This lid closes an oil tank and carries a motor with its pump, up to 2 kg together, in a boat that slams at 10 g down and 3 g up. Origin: midway between the tank's four lid screws, at the height of the pads the lid stands on.

- Tank: ST3.5 screws at (±44.5, ±40.5); rebate x −69 to 67.3, y ±45.8, corners R8.3, with a 90° wire channel in the rear, apex x −53.4, R7.5. A gasket 3 mm wide lies under the lid's edge.
- Motor: 66 mm diameter, x −61 to 9, axis 52.8 mm up. Its strap's feet sit 38.8 mm up at (0, ±40), held by ST3.5 × 16 screws.
- Pump: flat underside 23.3 mm up, with a 6 mm hole, 5 mm deep, at (57.5, 0).
- Two 8 mm tubes pass down at (44, 0) and (18, 11) in grommets for 12 mm holes in a 3 mm panel.
- Oil filling through a 9.5 mm bore with a rubber plug.
- A cover, 136.1 × 91.4 mm inside, slips over from above.
- 5,000 a year.

One moulding can be lid, cradle and filler neck at once. Glass-filled nylon is stiff, stands the oil and takes tapping screws.

The lid is a tray 12.8 mm high with 3 mm walls, whose skirt presses the gasket. Pockets at the corners drop the screw heads to 3 mm above the foot, below the cover's path.

Two cross walls, 2.6 mm thick, are cut to the motor's radius at x −45 and 0. The second runs out to the strap's bosses and braces them. The bosses stop 0.5 mm short of the strap's feet, so the screws pull the strap tight.

A post meets the pump's underside. Its tapered peg, 5.7 mm at the root and 4 mm high, stops the pump from sliding or turning. The filler neck stands 24 mm above the deck, out of any spilled water.

Every feature draws along the vertical. Posts and bosses are cored from below to keep the walls even.

CAD program (build123d, mm):

```python
"""Deck. Heights count from the tank's underside, 69.2 mm below the brief's origin; x and y are the brief's."""

from math import sqrt
from build123d import *

DRAFT, WALL = 1, 3
TANK_REAR = -70.5
RIM_WALL = 1.5
CHANNEL_APEX, CHANNEL_R, CHANNEL_MOUTH_R, NOTCH_MOUTH_R = -55.5, 6, 8, 1.5
LEDGE_Z = 67.6
GASKET_GAP = 1.6
BOSS_D, PILOT_D, PILOT_DEPTH, CLEAR_D = 7.6, 2.8, 14, 4  # for ST3.5 screws
DECK_END, DECK_HALF, DECK_R, DECK_TOP, PLAY = 67, 45.5, 8, 82, 0.3
DECK_FOOT = LEDGE_Z + GASKET_GAP
DECK_LEAD_IN = 0.7
SCREW_X, SCREW_Y, POCKET_W = 44.5, 40.5, 12
FILLER_AT, FILLER_D, FILLER_BORE, FILLER_TOP = (57.5, -37.8), 12.5, 9.5, 106
SADDLE_XS, SADDLE_HALF, SADDLE_T = (-45, 0), 22, 2.6
STUB_X, STUB_D = -10, 4  # what is left of the sprue
AXIS_Z, JOINT_X, MOTOR_D = 122, 27, 66
STRAP_FOOT = 108
STRAP_Y = 40
STRAP_GAP = 0.5
PEG_Z, PEG_D, PEG_L, PEG_POST_D = 30.5, 6, 4, 9.4  # carries the pump, and keeps it from sliding and turning under the strap
FLAT = 29.5
VALVE_Z = 17
INLET_AT = (11, -11)
PICKUP_Z = -9
UP = (Align.CENTER, Align.CENTER, Align.MIN)
DOWN = (Align.CENTER, Align.CENTER, Align.MAX)
PUMP = Plane.YZ.location * Pos(0, AXIS_Z, JOINT_X)
GROMMETS = [(JOINT_X + VALVE_Z, 0), (JOINT_X + PICKUP_Z, INLET_AT[0])]
GROMMET_HOLE = 12
PEG, PEG_FOOT = (JOINT_X + PEG_Z, 0), AXIS_Z - FLAT
DECK_SCREWS = [(x, y) for x in (-SCREW_X, SCREW_X) for y in (-SCREW_Y, SCREW_Y)]
STRAP_SCREWS = [(0, -STRAP_Y), (0, STRAP_Y)]


def above(z):
    return Plane.XY.offset(z)


def below(z):
    return Plane((0, 0, z), x_dir=(1, 0, 0), z_dir=(0, 0, -1))


def plan(rear, front, half, radius, mouth=CHANNEL_MOUTH_R):
    """The rounded outline of the deck or its hollow, with the 90 degree wire channel in its rear."""
    inset = rear - TANK_REAR
    apex = CHANNEL_APEX + inset * sqrt(2)
    with BuildSketch(mode=Mode.PRIVATE) as outline:
        with Locations(((rear + front) / 2, 0)):
            RectangleRounded(front - rear, 2 * half, radius)
        if mouth:
            Polygon((apex, 0), (apex - 20, 20), (apex - 20, -20), align=None, mode=Mode.SUBTRACT)
            fillet([v for v in outline.vertices() if abs(abs(v.Y) - apex + rear) < 0.01], mouth)
            fillet([v for v in outline.vertices() if abs(v.Y) < 0.01], CHANNEL_R + inset)
    return outline.sketch


def deck_plan(inset=0, mouth=NOTCH_MOUTH_R):
    return plan(TANK_REAR + RIM_WALL + PLAY + inset, DECK_END - inset, DECK_HALF - inset, DECK_R - inset, mouth)


def make_deck_room():
    """The hollow under the deck"""
    ceiling = DECK_TOP - WALL
    with BuildPart(mode=Mode.PRIVATE) as room:
        with BuildSketch(above(DECK_FOOT)):
            add(deck_plan(WALL))
        extrude(amount=ceiling - DECK_FOOT, taper=DRAFT)
        fillet(room.edges().group_by(Axis.Z)[-1], 1)
        with BuildSketch(below(ceiling)):
            with GridLocations(2 * SCREW_X, 2 * DECK_HALF, 2, 2):
                RectangleRounded(POCKET_W + 5, 23, 5)
        extrude(amount=ceiling - DECK_FOOT, taper=DRAFT, mode=Mode.SUBTRACT)
        with Locations(above(DECK_FOOT)):
            with Locations(FILLER_AT):
                Cone(FILLER_BORE / 2 + 0.4, FILLER_BORE / 2, FILLER_TOP - DECK_FOOT, align=UP)
            with Locations(*STRAP_SCREWS):
                Cone(2.2, 1.8, STRAP_FOOT - PILOT_DEPTH - WALL - DECK_FOOT, align=UP)
            with Locations(PEG):
                Cone(3.6, 1.2, PEG_FOOT + 1 - DECK_FOOT, align=UP)
            with Locations((STUB_X, 0)):
                Cone(STUB_D / 2, STUB_D / 2 + 0.2, ceiling - DECK_FOOT, align=UP, mode=Mode.SUBTRACT)
    return room.part


boss_top = STRAP_FOOT - STRAP_GAP
with BuildPart() as deck:
    with BuildSketch(above(DECK_TOP)):  # saddles for the motor
        with Locations(*[(x, 0) for x in SADDLE_XS]):
            Rectangle(SADDLE_T, 2 * SADDLE_HALF)
        Rectangle(SADDLE_T, 2 * STRAP_Y)
    extrude(amount=13, taper=DRAFT)
    with Locations(PUMP):
        Cylinder(MOTOR_D / 2, 200, mode=Mode.SUBTRACT)
    with BuildSketch(above(DECK_FOOT)):
        add(deck_plan())
    extrude(amount=DECK_TOP - DECK_FOOT, taper=DRAFT)
    chamfer(deck.faces().filter_by(Plane.XY).sort_by(Axis.Z)[1].outer_wire().edges(), DECK_LEAD_IN)
    with BuildSketch(below(DECK_TOP)):  # screw pockets
        with GridLocations(2 * SCREW_X, 2 * DECK_HALF, 2, 2):
            RectangleRounded(POCKET_W, 18, 2.5)
    extrude(amount=DECK_TOP - DECK_FOOT - WALL, taper=DRAFT, mode=Mode.SUBTRACT)
    with Locations(above(DECK_TOP)):
        with Locations(FILLER_AT):  # filler stack
            Cone(FILLER_D / 2 + 0.4, FILLER_D / 2, FILLER_TOP - DECK_TOP, align=UP)
        with Locations(*STRAP_SCREWS):  # bosses for the strap
            Cone(BOSS_D / 2 + 0.5, BOSS_D / 2, boss_top - DECK_TOP, align=UP)
        with Locations(PEG):
            Cone(PEG_POST_D / 2 + 0.2, PEG_POST_D / 2, PEG_FOOT - DECK_TOP, align=UP)
        with Locations((*PEG, PEG_FOOT - DECK_TOP)):
            Cone((PEG_D - PLAY) / 2, PEG_D / 2 - PLAY, PEG_L, align=UP)
        with Locations(*GROMMETS):
            Hole(GROMMET_HOLE / 2)
        with Locations(*DECK_SCREWS):
            Hole(CLEAR_D / 2)
    with Locations(*[(x, y, boss_top) for x, y in STRAP_SCREWS]):
        Cone(PILOT_D / 2 - 0.1, PILOT_D / 2, PILOT_DEPTH, align=DOWN, mode=Mode.SUBTRACT)
    add(make_deck_room(), mode=Mode.SUBTRACT)

result = deck.part
```
